- Carries a safety scanner in a robot's nose, and backs the plate that takes the push of a charging dock.
- Coordinates: x rearward from the rear axle, y from the middle, z from the floor.
- Scanner: 280 g, 66 mm square, top at z = 246, centred on x = -812. Two M4 screws enter from above at y = -22 and +22.
- Two steel hangers with inner faces at y = -206 and +206 offer a face from x = -775 to about -713 at that height.
- The dock plate's rear face is at x = -861, and its foot at z = 246. It reaches 70 mm each side of the middle, but is open within 38 mm.
- Live charging nuts and lugs fill that opening to y = 24 each side and down to z = 249. They reach back to x = -850, and above z = 264 to x = -836.
- Docking push on this part: 0.7 kN rearward.
- 200 a year, in a splashed area.

One flat plate can do both jobs, since the scanner's top and the dock plate's foot are at the same height. It is 4 mm S235, laser cut, with its underside at z = 246 and two 4.5 mm holes for the scanner.

Two horns reach forward to the dock plate, from 44 to 70 mm each side of the middle. Each has 26 x 4 = 104 mm², so 350 N gives 3.4 MPa. Between them the plate is cut back to x = -836. It would otherwise touch the live parts, which hang to z = 249; now the lowest have 14 mm behind them and 20 mm at each side.

From the horns the outline widens straight to the hangers, where 40 mm of edge on each side is welded. The push thus runs in the plane of the plate, where thin sheet is stiff. It is powder coated after welding.

CAD program (FreeCAD, mm):

```python
"""Scanner shelf. Two horns back the contact plate; between them it is cut away from the live nuts.

Its underside is drawn at z = 0, which is 246 over the floor; x and y are the robot's.
"""

import FreeCAD as App
import Part
from FreeCAD import Vector

NOSE_X = -875
BLOCK_T = 10
RAIL = 40
RAIL_Y = 230
CHEEK = 4  # thickness of the shelf, the hangers and the contact plate
SCANNER_X = -812
SCANNER_SCREWS = [(0, -22), (0, 22)]
CONTACT_PLATE_X, CONTACT_PLATE_HALF = NOSE_X + BLOCK_T + CHEEK, 70  # its rear face

y = RAIL_Y - RAIL / 2 - CHEEK
half = [(-735, y), (-775, y), (CONTACT_PLATE_X, CONTACT_PLATE_HALF), (CONTACT_PLATE_X, 44), (-836, 44)]
corners = [Vector(a, b, 0) for a, b in half] + [Vector(a, -b, 0) for a, b in half[::-1]]
shelf = Part.Face(Part.makePolygon(corners + corners[:1])).extrude(Vector(0, 0, CHEEK))

# the upright edges at the root of the horns
roots = [e for e in shelf.Edges if abs(e.CenterOfMass.x + 836) < 0.01 and abs(e.Length - CHEEK) < 0.01]
shelf = shelf.makeFillet(6, roots)

holes = [Part.makeCylinder(4.5 / 2, CHEEK, Vector(SCANNER_X + a, b, 0)) for a, b in SCANNER_SCREWS]
shelf = shelf.cut(holes)

result = shelf
Part.show(result)
```
